Design the shelf that carries the water tanks of a cleaning robot. Yearly need: 1,500.

Datum: floor below the drive axle's middle; x right, y rearward, z up. The clean tank, 436 mm wide, stands at z 420 from y −376 to 72. With both tanks full the water weighs 600 N.

The shelf hangs between two side frames with inner faces at x ±227. Each offers M5 threads at y −350, −150 and 50, z 437. Cable bundles run along both frames at z 404. The bay ends at a wall at y −385 and a hose at y 86; the battery's straps reach z 386.

Underneath hang a pump with four 4.5 mm holes, 78 by 60 mm apart round (0, −215), and a valve with two, 52 mm apart round (0, −335). The tank's outlet, 40 mm in diameter, points down at (150, −263). Expect spilled water.

A flat 3 mm sheet would be strong enough, but over the 454 mm span it would sag about 3.5 mm under 600 N. Flanges turned down 22 mm along the front and rear edges hold those edges to a fraction of a millimetre, with about 40 MPa at mid-span. They end at z 398, above the battery's straps. The sheet's middle, 228 mm from either flange, still sags about 1 mm; that does no harm, with 31 mm between the sheet and the straps.

The side flanges turn up instead, because the cable bundles lie just below. They are 30 mm high and take the M5 screws from inside in 5.5 mm holes. Between flange and tank there are 6 mm, enough for flat button heads.

It is S235, laser-cut, bent on all four sides and powder-coated against spills. The six 4 mm holes are for clinch studs, so pump and valve can be changed from below without anyone holding a screw head under the tank. The outlet passes a 46 mm hole, 3 mm clear all round.

The part in CadQuery (millimetres):

```python
"""Shelf."""

import cadquery as cq

SIDES = (-1, 1)
FRAME_T = 3
FRAME_X = 230
SHELF_Z = 420
FLANGE, SHELF_Y = 30, (-380, 76)
SHELF_SCREWS = [(y, SHELF_Z + 17) for y in (-350, -150, 50)]
OUTLET_AT = (150, -263)
OUTLET_FLANGE = (40, 7)
PUMP_Y = -215
PUMP_SCREWS = (78, 60)
VALVE_Y = -335
VALVE_SCREW_X = 26


def flange(plane, corner, back, leg, t, depth):
    """A square flange on a sheet that ends two thicknesses short of the outer corner; back points along that sheet."""
    u, v = corner
    way = 1 if leg > 0 else -1
    end = u + back * (2 * t + 1)
    return (
        plane.moveTo(end, v)
        .lineTo(u + back * 2 * t, v)
        .tangentArcPoint((u, v + way * 2 * t), relative=False)
        .lineTo(u, v + leg)
        .lineTo(u + back * t, v + leg)
        .lineTo(u + back * t, v + way * 2 * t)
        .tangentArcPoint((u + back * 2 * t, v + way * t), relative=False)
        .lineTo(end, v + way * t)
        .close()
        .extrude(depth)
    )


WATER_SCREWS = [
    *[(sx * PUMP_SCREWS[0] / 2, PUMP_Y + sy * PUMP_SCREWS[1] / 2) for sx in SIDES for sy in SIDES],
    *[(s * VALVE_SCREW_X, VALVE_Y) for s in SIDES],
]
BAY_X = FRAME_X - FRAME_T  # between the side frames
FLAT_X = BAY_X - 2 * FRAME_T

shelf = (
    cq.Workplane("XY", origin=(0, sum(SHELF_Y) / 2, SHELF_Z - FRAME_T))
    .rect(2 * FLAT_X, SHELF_Y[1] - SHELF_Y[0] - 4 * FRAME_T)
    .extrude(FRAME_T)
)
for s in SIDES:
    side = cq.Workplane("XZ", origin=(0, SHELF_Y[0] + 12, 0))
    shelf = shelf.union(
        flange(side, (s * BAY_X, SHELF_Z - FRAME_T), -s, FLANGE, FRAME_T, SHELF_Y[0] - SHELF_Y[1] + 24)
    )
    end = cq.Workplane("YZ", origin=(-180, 0, 0))
    shelf = shelf.union(flange(end, (SHELF_Y[s > 0], SHELF_Z), -s, -22, FRAME_T, 360))

top = cq.Workplane("XY", origin=(0, 0, SHELF_Z))
shelf = (
    shelf.cut(
        cq.Workplane("YZ", origin=(-BAY_X, 0, 0)).pushPoints(SHELF_SCREWS).circle(5.5 / 2).extrude(2 * BAY_X)
    )
    .cut(top.pushPoints(WATER_SCREWS).circle(4 / 2).extrude(-FRAME_T))
    .cut(top.pushPoints([OUTLET_AT]).circle((OUTLET_FLANGE[0] + 6) / 2).extrude(-FRAME_T))
)

result = shelf
```
